- Joins the two arms of a folding rack support and lets them swing from closed to beyond 60 degrees.
- Runs through four interleaved knuckles, two on each arm, with 6 mm bores. Together they stand 36 mm high.
- The arms' edges stand 2.5 mm beyond the knuckles at each end; nothing may project past them.
- Must stay in for life and never drop into live equipment, yet leave the joint free to turn.
- Load: taken as up to 245 N along the axis, when the device's weight falls unevenly on the arms.
- Kept in damp vans, used from -20 to 60 °C.
- Fitted last, after both arms are complete. 2,000 a year.

A screw could work loose with the swinging, and a clip could spring off into the rack. So this is a permanent pin with a head at one end and a tail that is rolled over after fitting.

It is turned from stainless 304, which is soft enough to roll and resists damp. The 5.7 mm shank leaves 0.3 mm in the knuckle bores. It is 36.3 mm long under the head, so the joint keeps 0.3 mm of end play. The head is 10 mm across and 1 mm thick; the rolled tail is 8 mm by 0.7 mm. Both stay inside the 2.5 mm allowed.

The tail is drilled 4.2 mm, and the bore runs 1.5 mm on into the shank. That thin tube gives way before the shank can swell and jam the hinge. At 245 N the shear stress in the rolled rim is only 245 / (π x 5.7 x 0.7) = 20 MPa.

CAD program (OpenSCAD, mm):

```openscad
// Hinge pin. The head bears on z = 0. Before it is rolled over, the tail is a plain tube of the same volume.

$fn = 96;

HINGE_H = 36;
HINGE_PIN_D = 5.7;
HINGE_PIN_L = HINGE_H + 0.3;
HINGE_HEAD_D = 10;
HINGE_HEAD_H = 1;
// a hollow tail, rolled over to a stop
HINGE_TAIL_D = 8;
HINGE_TAIL_H = 0.7;
HINGE_BORE = 4.2;
HINGE_BORE_IN = 1.5;
EDGE = 0.3;
rolled = true;

tail_d = rolled ? HINGE_TAIL_D : HINGE_PIN_D;
tail_l = HINGE_TAIL_H * (pow(HINGE_TAIL_D, 2) - pow(HINGE_BORE, 2)) / (pow(tail_d, 2) - pow(HINGE_BORE, 2));

module pin() {
    rotate_extrude()
        polygon([
            // head
            [0, HINGE_HEAD_H],
            [HINGE_HEAD_D / 2 - EDGE, HINGE_HEAD_H],
            [HINGE_HEAD_D / 2, HINGE_HEAD_H - EDGE],
            [HINGE_HEAD_D / 2, 0],
            // shank
            [HINGE_PIN_D / 2, 0],
            [HINGE_PIN_D / 2, -HINGE_PIN_L],
            // tail
            [tail_d / 2, -HINGE_PIN_L],
            [tail_d / 2, -HINGE_PIN_L - tail_l],
            // bore
            [HINGE_BORE / 2, -HINGE_PIN_L - tail_l],
            [HINGE_BORE / 2, -HINGE_PIN_L + HINGE_BORE_IN],
            [0, -HINGE_PIN_L + HINGE_BORE_IN]
        ]);
}

pin();
```
